Requirements for the shaft that joins a lunar rover's gearhead to its wheel hub. Datum: the face that meets the inner bearing, outboard positive, mm.

- Two 10 x 19 x 5 ball bearings, at 0 to 5 and 9.5 to 14.5, with a loose 4.5 spacer between them and a 4.5 sleeve after them. All inner rings are clamped along the shaft.
- Hub: bears on the sleeve at 19; bore of 10 to 21, then an 8 across-flats hexagon to its outer face at 26. A washer and an M4 x 8 screw hold it there.
- Gearhead shaft: 6 diameter, flat 2.5 from its centre, tip at 0.5. It may be slightly out of line and must take no thrust or fall load.
- Screw heads leave a 13.2 circle free between -8.5 and -6.5.
- Peak torque 2.7 N m; in a fall, 240 N across the axis at 30.5.
- Vacuum and dust. Twelve a year.

I turn the shaft from stainless 303, which cuts cleanly and needs no coating on the bearing seats.

A 12.6 mm collar, 8 mm long, gives the inner bearing its shoulder and passes inside the screw heads. The 10 mm journal spans both bearings. In the fall the bending at the outer bearing is 240 N x 18.5 mm = 4.4 N m, about 45 MPa in 10 mm of solid steel.

A broached D-hole, 9 mm deep, takes the torque from the gearhead. It has 0.12 mm of play, so it slides and forgives a small misalignment. Its pilot hole runs 6 mm deeper to hold the broach's chips.

At the other end a milled hexagon, 7.96 mm across flats, drives the hub, and a 1.3 mm chamfer leads it on. The tip stops 0.6 mm short of the hub's face, so the M4 screw clamps hub, sleeve and bearings, not the shaft's own end.

CAD program (CadQuery, mm):

```python
"""Axle. A D-hole takes the gearhead's torque, a hexagon gives it to the hub. z = 0 is the bearing shoulder"""

import math
import cadquery as cq

BREAK = 0.3  # lead-in chamfers and broken edges
PITCH = {1.6: 0.35, 2: 0.4, 2.5: 0.45, 3: 0.5, 4: 0.7, 5: 0.8}
POINT = 1 / math.tan(math.radians(59))  # height of a drill's point for its radius
WHEEL_PAD_T = 3
WHEEL_GAP = 10
FIT = 0.04
BEARING_ID = 10
BEARING_W = 5
SPACER_D = 12.6
SPACER_L = 4.5
INNER_BEARING_Z = 2
OUTER_BEARING_Z = INNER_BEARING_Z + BEARING_W + SPACER_L
HUB_Z = WHEEL_GAP + WHEEL_PAD_T
HUB_PILOT_L = 2
HEX_AF = 8
HEX_L = 5
HUB_DEPTH = OUTER_BEARING_Z + BEARING_W + SPACER_L - HUB_Z
HUB_H = HUB_DEPTH + HUB_PILOT_L + HEX_L
COLLAR_L = 8
JOURNAL_L = 2 * BEARING_W + SPACER_L
AXLE_L = HUB_Z + HUB_H - INNER_BEARING_Z - 0.6  # ends short of the hub's face, so that the screw clamps
AXLE_TIP_CHAMFER, SHAFT_HOLE_L, CHIP_ROOM, AXLE_THREAD_L = 1.3, 9, 6, 8.5
SHAFT_PLAY = 0.12  # in the D-hole: more than the gearhead's shaft can be out of line
SHAFT_D = 6
SHAFT_FLAT = 2.5


def section(*points):
    """A closed outline; on XZ its points are (radius, z) of a turned piece."""
    return cq.Workplane("XZ").polyline(points).close()


def tapped(d, depth):
    """Half section of a blind tapped hole below z = 0, with its tapping hole and the drill's point."""
    r, drilled = (d - PITCH[d]) / 2, depth + 3 * PITCH[d]
    return section((0, 0), (d / 2, 0), (d / 2, -depth), (r, -depth), (r, -drilled), (0, -drilled - r * POINT))


def blind_thread(d, depth):
    return tapped(d, depth).revolve(360, (0, 0, 0), (0, 1, 0))


def shaft_hole():
    """The D that slides on the gearhead's shaft, so that no thrust reaches the gearhead"""
    r, flat = (SHAFT_D + SHAFT_PLAY) / 2, SHAFT_FLAT + SHAFT_PLAY / 2
    half = math.sqrt(r**2 - flat**2)
    return cq.Workplane("XY").moveTo(half, flat).threePointArc((0, -r), (-half, flat)).close()


collar, journal, pilot, mouth = SPACER_D / 2, BEARING_ID / 2, (BEARING_ID - FIT) / 2, SHAFT_D / 2 + BREAK
floor, drill = SHAFT_HOLE_L + CHIP_ROOM - COLLAR_L, SHAFT_FLAT
axle = section(
    (0, floor + drill * POINT), (drill, floor), (drill, mouth - drill - COLLAR_L), (mouth, -COLLAR_L),
    (collar, -COLLAR_L), (collar, 0), (journal, 0), (journal, JOURNAL_L), (pilot, JOURNAL_L + BREAK),
    (pilot, AXLE_L - AXLE_TIP_CHAMFER), (pilot - AXLE_TIP_CHAMFER, AXLE_L), (0, AXLE_L),
).revolve(360, (0, 0, 0), (0, 1, 0))
axle = axle.cut(shaft_hole().extrude(SHAFT_HOLE_L).translate((0, 0, -COLLAR_L)))
corner = (HEX_AF - FIT) / 2 / math.cos(math.radians(30))
hexagon = [
    (corner * math.cos(math.radians(a)), corner * math.sin(math.radians(a))) for a in range(0, 360, 60)
]
around_hexagon = (
    cq.Workplane("XY", origin=(0, 0, AXLE_L))
    .circle(collar)
    .polyline(hexagon)
    .close()
    .extrude(-HEX_L)
)
thread = blind_thread(4, AXLE_THREAD_L)
axle = axle.cut(around_hexagon).cut(thread.translate((0, 0, AXLE_L)))

result = axle
```
